A cart's battery rests in a folded steel trough, open at both ends, that hangs between two beams. The part wanted closes one end and hangs the trough from its beam. From the cart's centre at floor level, the trough ends at y 533.5; outside it is 547 wide, from z 60 to 390. The beam's flat underside is at z 398, from y 534 outward, with four M12 threads at x ±70 and ±210, y 575. Because the beams are welded, each may stand 2.5 mm nearer or farther. This end carries 2.3 kN, tripled by jolts. Nothing may hang below z 45. 120 pieces a year.

One folded plate can be both wall and hanger, so no weld between them carries the battery. I laser cut 6 mm S235 and fold it once, with an 8 mm inner radius, into a wall and a flange that turns outward under the beam.

The bolts sit 38.5 mm from the wall's middle, or 41 with the beam at its farthest. With jolts, 6.9 kN x 41 mm = 283 N m at the bend; over a width of 563 that is 84 MPa.

The plate stands 8 mm past the trough at each side and 6 mm below it, down to z 54. That makes a ledge on three sides for a fillet weld from outside.

The bolt holes are slots 13.5 wide and 17.5 long, pointing across the cart. An M12 bolt can shift 2.75 mm each way in them, enough for the beam's error. The flange runs 28 mm past the bolts to seat their washers fully.

CAD program (FreeCAD, mm):

```python
"""Tray end."""

import math

import FreeCAD as App
import Part
from FreeCAD import Vector

CLEAR = {3: 3.4, 4: 4.5, 5: 5.5, 6: 6.6, 8: 9, 10: 11, 12: 13.5, 16: 18}
beam_z = 398
cell_x = 125
cell_y = 171
cell_gap = 2
rows = 4
per_row = 6
tray_z = 60
tray_t = 5
tray_end_t = 6
block_x, block_y = rows * (cell_x + cell_gap) / 2, per_row * (cell_y + cell_gap) / 2
packer_t = 10
lane_w = 9
tray_x, tray_y = (block + lane_w / 2 + packer_t for block in (block_x, block_y))
tray_bolts, tray_bolt_y = (-210, -70, 70, 210), 575
tray_slot = 4


def folded(y_tip, y_face, z_top, z_bottom, t, r, half_width):
    """A sheet folded to an angle: a flange under z_top and a wall behind y_face; the bend has the inner radius r."""
    x = -half_width
    y_bend, z_bend = y_face + t + r, z_top - t - r  # centre of the bend

    def bend(radius):
        d = radius * math.sqrt(0.5)
        return Part.Arc(
            Vector(x, y_bend, z_bend + radius),
            Vector(x, y_bend - d, z_bend + d),
            Vector(x, y_bend - radius, z_bend),
        ).toShape()

    outside = Part.makePolygon([
        Vector(x, y_face, z_bend),
        Vector(x, y_face, z_bottom),
        Vector(x, y_face + t, z_bottom),
        Vector(x, y_face + t, z_bend),
    ])
    flange = Part.makePolygon([
        Vector(x, y_bend, z_top - t),
        Vector(x, y_tip, z_top - t),
        Vector(x, y_tip, z_top),
        Vector(x, y_bend, z_top),
    ])
    wire = Part.Wire([bend(r + t)] + outside.Edges + [bend(r)] + flange.Edges)
    return Part.Face(wire).extrude(Vector(2 * half_width, 0, 0))


def slot(x, y, z, separation, width, depth):
    """A slot along Y, upwards from z."""
    r, h = width / 2, separation / 2
    wire = Part.Wire([
        Part.LineSegment(Vector(x + r, y - h, z), Vector(x + r, y + h, z)).toShape(),
        Part.Arc(Vector(x + r, y + h, z), Vector(x, y + h + r, z), Vector(x - r, y + h, z)).toShape(),
        Part.LineSegment(Vector(x - r, y + h, z), Vector(x - r, y - h, z)).toShape(),
        Part.Arc(Vector(x - r, y - h, z), Vector(x, y - h - r, z), Vector(x + r, y - h, z)).toShape(),
    ])
    return Part.Face(wire).extrude(Vector(0, 0, depth))


end = folded(tray_bolt_y + 28, tray_y, beam_z, tray_z - 6, tray_end_t, 8, tray_x + tray_t + 8)
end = end.cut([slot(x, tray_bolt_y, beam_z - tray_end_t, tray_slot, CLEAR[12], tray_end_t) for x in tray_bolts])

result = end
Part.show(result)
```
